- One of two side walls of a roller cage that guides a 16 mm spray hose on to a reel. Datum: the cage's vertical centreline and top; "out" is toward the incoming hose.
- Between the walls lie a top plate and two shelves, each 50 mm long, centred and 3 mm thick. The top plate's upper face is at 0, the shelves' at 68 and 208 mm down. An upright 3 mm plate joins the top plate to the upper shelf, its face 25 mm out.
- Two level rollers, 20 mm across, turn on M6 pins through both walls, 23 mm out, 96 and 183 mm down.
- The hose pulls with up to 300 N and may bend at a right angle over one roller, so each wall takes about 210 N at a pin.
- Wet, gritty hose; 120 walls a year.

Each wall ties the shelves together and holds two pins. At 210 N a 6 mm pin presses on 3 mm of steel with only 12 MPa, so 3 mm S235 is ample, and it matches the shelves for welding.

The wall is 50 mm wide like the shelves and 211 mm high, which brings its lower edge level with the underside of the lowest one. The pins lie 23 mm out, only 2 mm inside that width. I therefore widen the wall to 35 mm out between 82 and 197 mm down, which leaves 8.7 mm of steel outside each 6.6 mm hole. Sloping edges lead into the wider part and its corners are rounded 8 mm, so a slack loop of hose that falls against the cage slides off. The hose itself can't jump out, as walls and shelves close round it.

The rollers reach 33 mm out and the wall 35 mm, so a hose drawn in from well to one side runs over the wall's outer edge. Left square from the laser, that edge would cut into a gritty hose under pressure. I therefore round both edges of the outer side to 1.4 mm before welding, which leaves only 0.2 mm of flat between them. The rounding runs on past the upper shelf to the top, so that the tool needn't stop halfway; the corner at that shelf is eased to 8 mm for it, and the upright plate's weld fills the groove that it leaves there.

The piece is flat and laser-cut, and as both its edges are rounded alike, the same one fits either side.

The model, in OpenSCAD:

```openscad
// Cage cheek.

$fn = 96;

CLEAR_6 = 6.6;  // ISO 273, medium
SHEET = 3;
SHELF_L = 50;
SHELF_DROPS = [0, 68, 208];
LEVEL_Y = 23;
LEVEL_DROPS = [96, 183];
EDGE_R = 1.4;  // the hose runs over the outer side; a little under half of SHEET, so that a flat is left between the two rounds

CAGE_H = SHELF_DROPS[2] + SHEET;

half = SHELF_L / 2;
ear = LEVEL_Y + 12;
ear_rise = 14;
corner_r = 8;
turn = atan((ear - half) / ear_rise);  // lean of the ear's slopes from the vertical
tangent = corner_r * tan(turn / 2);    // from a corner to the start of its round
steps = $fn / 4;
eps = 0.1;

// Points of an arc from angle a to angle b; a negative r gives a hollow corner.
function arc(c, r, a, b, n = 12) =
    [for (i = [0:n]) let (t = a + (b - a) * i / n) c + r * [cos(t), sin(t)]];

// The cheek's outline in (y, z), with its outer side moved in by inset.
function outline(inset) = concat(
    [[-half, 0], [-half, -CAGE_H], [half - inset / cos(turn), -CAGE_H]],
    arc([ear - corner_r, ear_rise - CAGE_H + tangent], corner_r - inset, -turn, 0),
    arc([ear - corner_r, -SHELF_DROPS[1] - ear_rise - tangent], corner_r - inset, 0, turn),
    arc([half + corner_r, -SHELF_DROPS[1] + tangent], -corner_r - inset, turn, 0),
    [[half - inset, 0]]
);

// Skin over outlines at [x, inset], in order of rising x.
module skin(layers) {
    n = len(outline(0));
    last = (len(layers) - 1) * n;
    polyhedron(
        points = [for (l = layers) for (p = outline(l[1])) [l[0], p[0], p[1]]],
        faces = concat(
            [[for (i = [0:n - 1]) i]],
            [for (k = [0:len(layers) - 2]) for (i = [0:n - 1])
                let (a = k * n + i, b = k * n + (i + 1) % n)
                each [[b, a, a + n], [b, a + n, b + n]]],
            [[for (i = [n - 1:-1:0]) last + i]]
        ),
        convexity = 4
    );
}

// Holes through the sheet at points (y, z).
module holes(points, d) {
    for (p = points)
        translate([-eps, p[0], p[1]])
            rotate([0, 90, 0])
                cylinder(d = d, h = SHEET + 2 * eps);
}

// Quarter round as [depth from the face, inset from the side].
edge_round = [for (i = [0:steps]) let (a = 90 * i / steps)
    EDGE_R * [1 - cos(a), 1 - sin(a)]];

difference() {
    // the rounds run on round the corners, along the whole outer side
    skin(concat(
        edge_round,
        [for (i = [steps:-1:0]) [SHEET - edge_round[i][0], edge_round[i][1]]]
    ));
    holes([for (drop = LEVEL_DROPS) [LEVEL_Y, -drop]], CLEAR_6);
}
```
